A frame of 50 mm square steel tubes carries the suction cups that hold an 800 kg pane. This part fixes the frame to the slewing drive that turns it. From the drive's centre:

- the drive's ring is 160 mm across, with six M12 threads on a 130 mm circle, the first on the horizontal line;
- two 8 mm vacuum tubes come through the ring's 70 mm bore;
- horizontal frame tubes have their inner faces 145 mm above and below, upright ones 158 mm to each side;
- two vacuum manifolds, 112 mm above and below, each stand on two M5 screws 62 mm either side of the middle, with 7 mm of screw to spare.

The pane may hang upright, 105 mm ahead, or flat, pulling straight off with 8.4 kN including the frame. Wet sites; zinc plated with the frame. 150 a year.

A flat plate filling the opening between the tubes spreads the ring's load into all four of them. It is 316 × 290 mm, laser-cut from 12 mm S355, and welded along its edges.

The flat pane is the worst case. Each half of the plate carries 4.2 kN from the bolts to a tube. Across the upper bolt holes, 89 mm from the tube, the bending is 374 Nm. Only the 186 mm between the two windows carries it, less two bolt holes: 159 mm, at about 98 MPa, where S355 yields at 355. The 12 mm plate also gives the M5 manifold screws their full 7 mm of thread, so I tap them straight in.

The centre hole is 70 mm, like the drive's bore, so the vacuum tubes meet no step. Six 13.5 mm holes take the M12 bolts.

Two windows, 44 × 200 mm, lie outside the ring, starting 93 mm from the centre. They take 1.6 kg off a part that hangs at the far end of the boom.

The model, in FreeCAD:

```python
"""Frame hub."""

import math
import FreeCAD as App
import Part
from FreeCAD import Vector

PLATE = 12
CLEAR = {3: 3.4, 4: 4.5, 5: 5.5, 6: 6.6, 8: 9, 10: 11, 12: 13.5, 16: 17.5, 20: 22}
RING_PCD = 130
SLEW_BORE = 70
TUBE = 50
BEAM_AT = 170
ARM_AT = (183, 550)
MANIFOLD_AT = 112
MANIFOLD_HOLES = ((-62, 0), (62, 0))


def polar(radius, angle, centre=(0, 0)):
    return centre[0] + radius * math.cos(math.radians(angle)), centre[1] + radius * math.sin(math.radians(angle))


def ring_of(pcd, count, start=45):
    return [polar(pcd / 2, start + 360 * k / count) for k in range(count)]


def shifted(centre, points):
    return [(centre[0] + x, centre[1] + y) for x, y in points]


def oblong(x0, x1, y0, y1, radius, z0, z1):
    """A block from z0 to z1 with its upright edges rounded."""
    block = Part.makeBox(x1 - x0, y1 - y0, z1 - z0, Vector(x0, y0, z0))
    upright = [e for e in block.Edges if e.BoundBox.ZLength > (z1 - z0) / 2]
    return block.makeFillet(radius, upright)


def holes(diameter, *places):
    """Cutters for through holes along Z at each place."""
    return [Part.makeCylinder(diameter / 2, 3 * PLATE, Vector(px, py, -PLATE)) for px, py in places]


x, y = ARM_AT[0] - TUBE / 2, BEAM_AT - TUBE / 2
hub = oblong(-x, x, -y, y, 10, 0, PLATE)
cutters = holes(SLEW_BORE, (0, 0))
cutters += holes(CLEAR[12], *ring_of(RING_PCD, 6, 0))
for side in (-1, 1):
    cutters.append(oblong(side * 115 - 22, side * 115 + 22, -100, 100, 20, -PLATE, 2 * PLATE))
cutters += holes(5, *[p for side in (-1, 1) for p in shifted((0, side * MANIFOLD_AT), MANIFOLD_HOLES)])

result = hub.cut(cutters)
Part.show(result)
```
